- Job: close the gap between a cabinet's side wall and the roof cheek above it, so that metal dust stays away from the electronics.
- Datum: lower edge of the cheek, at the middle of the cabinet's depth.
- Gap: 3 mm high, just below the datum. Wall and cheek are 2 mm sheet in one plane.
- Front and rear walls have flanges that lie inside the side wall and leave 1090 mm between them. Their tops are level with the datum.
- It must also tie cheek and wall together.
- The gap should stay visible outside as a shadow line.
- 300 a year.

The gap is to be sealed but still seen, so the closing piece goes behind it, welded to both sheets from inside. A flat strip of 2 mm DC01 is enough; it matches the sheets it joins, so they weld alike.

It is 30 mm high and centred on the cheek's lower edge. That gives a 15 mm lap on the cheek and 12 mm on the wall below the gap, enough for the welds and for some error in placing it.

The length is 1089 mm, which leaves 0.5 mm at each flange: it drops in without trimming, and the ends are nearly closed. Nearly is not enough for metal dust: it can pass these 0.5 mm slits, and also the flanges' tops, which meet the cheek's edge without a lap. So before coating, the inside weld fills each slit, 15 mm high up to the flange's top, and runs on along the 25 mm of flange top into the corner, joining it to the cheek. That takes 80 mm more weld for each strip. There are no holes, so either face and either end will do. It is laser-cut and powder coated.

The part in build123d (millimetres):

```python
"""Seam strip."""

from build123d import *

def both(half, mid=0):
    return (mid - half, mid + half)


SKIN = 2  # covers
CABINET = (730, 1140, 1450)
CABINET_Y = CABINET[1] / 2
CABINET_FLANGE = 25
SEAM_STRIP = 30


def block(xs, ys, zs, mode=Mode.ADD):
    with Locations(tuple(sum(v) / 2 for v in (xs, ys, zs))):
        Box(*(abs(b - a) for a, b in (xs, ys, zs)), mode=mode)


with BuildPart() as part:
    block(both(SKIN / 2), both(CABINET_Y - CABINET_FLANGE - 0.5), both(SEAM_STRIP / 2))  # the weld fills the 0.5 at each flange, and runs on along its top

result = part.part
```
